Between a brittle ceramic cell and the steel ring that holds it down we need a piece that spreads the force, centres the cell and insulates it.

Datum is the cell's back face, up positive. The cell is 30 mm across, its back edge has a 0.3 mm chamfer, and its underside is at −5.42. A shield's brim, 30 mm across, lies on the back from 0 to +0.4; the shield's foot curve reaches out to 27.2 mm diameter. The steel ring's flat face is at +4.4. All this sits in a steel pocket of 32.5 mm whose floor is at −5.72. The cell's edge is live and must not face bare steel.

A seal below pushes up with 200 N all the time, and with 470 N in an overload. 0 to 60 °C, and 70 °C during bake-out, dry. 2,000 a year.

It must insulate and still hold its height under a constant 200 N, which rules out soft plastics. PEEK does both.

The solid part is 4 mm high and fills the space between brim and steel ring. Its bore of 27.5 mm just clears the shield's foot. After the edge chamfer the force passes between 28.1 and 29.4 mm, about 59 mm², so 470 N gives 8 MPa and the constant load 3.4 MPa. Both are low enough that I expect little creep.

A skirt reaches 5.9 mm down, just past the cell's underside, so the whole live edge faces plastic. It stops 0.22 mm above the pocket's floor, so it can't carry the clamping force. Its bore is 30.4 mm and its outside 32.3 mm: 0.2 mm of play round the cell and 0.1 mm in the pocket.

I turn it from tube and cut both thrust faces in one chucking, so they are parallel and load the ceramic evenly. Chamfers at the skirt's mouth ease assembly.

CAD program (build123d, mm):

```python
"""Decoupling ring. Spreads the clamping force; its skirt centres the cell and insulates it from the body.

Z = 0 is the skirt's foot, 5.5 mm below the cell's back face; up is positive."""

from build123d import *

EDGE = 0.3
RING_BORE, DECOUPLER_D, DECOUPLER_H, SKIRT_BORE, SKIRT_H = 27.5, 32.3, 4, 30.4, 5.9
UP = (Align.CENTER, Align.CENTER, Align.MIN)


def ring(outer, inner, height):
    with BuildPart() as part:
        Cylinder(outer / 2, height, align=UP)
        Hole(inner / 2)
    return part.part


with BuildPart() as decoupler:
    add(ring(DECOUPLER_D, RING_BORE, SKIRT_H + DECOUPLER_H))
    Cylinder(SKIRT_BORE / 2, SKIRT_H, align=UP, mode=Mode.SUBTRACT)
    foot, thrust, _ = decoupler.edges().filter_by(GeomType.CIRCLE).group_by(Axis.Z)
    chamfer([*foot, thrust.sort_by(SortBy.RADIUS)[0]], EDGE)

result = decoupler.part
```
